The front of a combat robot rests on the lower end of its weapon spindle. This part is the foot there. It turns with the spindle at 2,500 rpm, clockwise seen from above, on a steel floor.

Heights are from the floor.

- The spindle, 34 mm thick there, ends at 14 mm in a flat face, 33 mm across inside a 0.5 mm chamfer, with an M12 thread 21 mm deep.
- Screw heads under the cutting disc reach down to 17.6 mm, from 28 mm off the axis outward. Their driver comes from below, on a 70 mm circle.
- The robot must slide over floor edges of 6 mm from any side.
- Load: about 230 N at all times, and some 18 kN along the axis in a drop.
- It wears, and must be changed in the pits with a spanner.
- One a year, before spares.

Rubbing speed is zero on the axis, so the foot should touch only there. Its underside is a dome of 30 mm radius that runs out into a cone of 20 degrees, 60 mm across. Plastic would soften from the heat of constant rubbing. I turn it from 42CrMo4 and harden only the underside, which leaves the stud tough.

Two flats, 55 mm apart, take a spanner. They begin 8 mm above the floor, so a 6 mm edge always meets the smooth cone.

The body is 14 mm high and bears flat on the spindle's end. A drop of 18 kN on about 740 mm² is 24 MPa, and the thread carries none of it. The M12 stud is 18 mm long, with a 9.4 mm relief at its root so that the faces close.

With a right-hand thread, the floor's drag tightens the stud in this direction of rotation.

CAD program (build123d, mm):

```python
"""Skid."""

import math
from build123d import *

SKID_D, SKID_H, SKID_R, SKID_SLOPE, SKID_AF = 60, 14, 30, 20, 55  # a hard dome, which touches the floor on the axis and so hardly rubs, in a cone that climbs edges of 8
SKID_STUD_D = 12
SKID_STUD_L = 18
SKID_RELIEF_D = 9.4
SKID_RELIEF_W = 4
UP = (Align.CENTER, Align.CENTER, Align.MIN)


def rod(d, z0, z1, mode=Mode.ADD):
    with Locations((0, 0, z0)):
        Cylinder(d / 2, z1 - z0, align=UP, mode=mode)


def rims(part, d, *zs):
    """The circular edges of one diameter at these heights."""
    circles = part.edges().filter_by(GeomType.CIRCLE)
    return [e for e in circles if abs(2 * e.radius - d) < 0.002 and any(abs(e.arc_center.Z - z) < 0.002 for z in zs)]


DOME_D = 2 * SKID_R * math.sin(math.radians(SKID_SLOPE))


def skid_rise(d):
    """The height of the skid's underside at this diameter."""
    on_dome = min(d, DOME_D)
    return SKID_R - math.sqrt(SKID_R**2 - on_dome**2 / 4) + (d - on_dome) / 2 * math.tan(math.radians(SKID_SLOPE))


top, dome = SKID_H + SKID_STUD_L, (DOME_D / 2, skid_rise(DOME_D))
with BuildPart() as skid:
    with BuildSketch(Plane.XZ):
        with BuildLine():
            RadiusArc((0, 0), dome, -SKID_R)
            Polyline(dome, (SKID_D / 2, skid_rise(SKID_D)), (SKID_D / 2, SKID_H), (0, SKID_H), (0, 0))
        make_face()
    revolve(axis=Axis.Z)
    Box(SKID_AF, 2 * SKID_D, 2 * top, mode=Mode.INTERSECT)  # flats for a spanner
    rod(SKID_RELIEF_D, SKID_H, SKID_H + SKID_RELIEF_W)
    rod(SKID_STUD_D, SKID_H + SKID_RELIEF_W, top)
    chamfer(rims(skid, SKID_STUD_D, top), 1)

result = skid.part
```
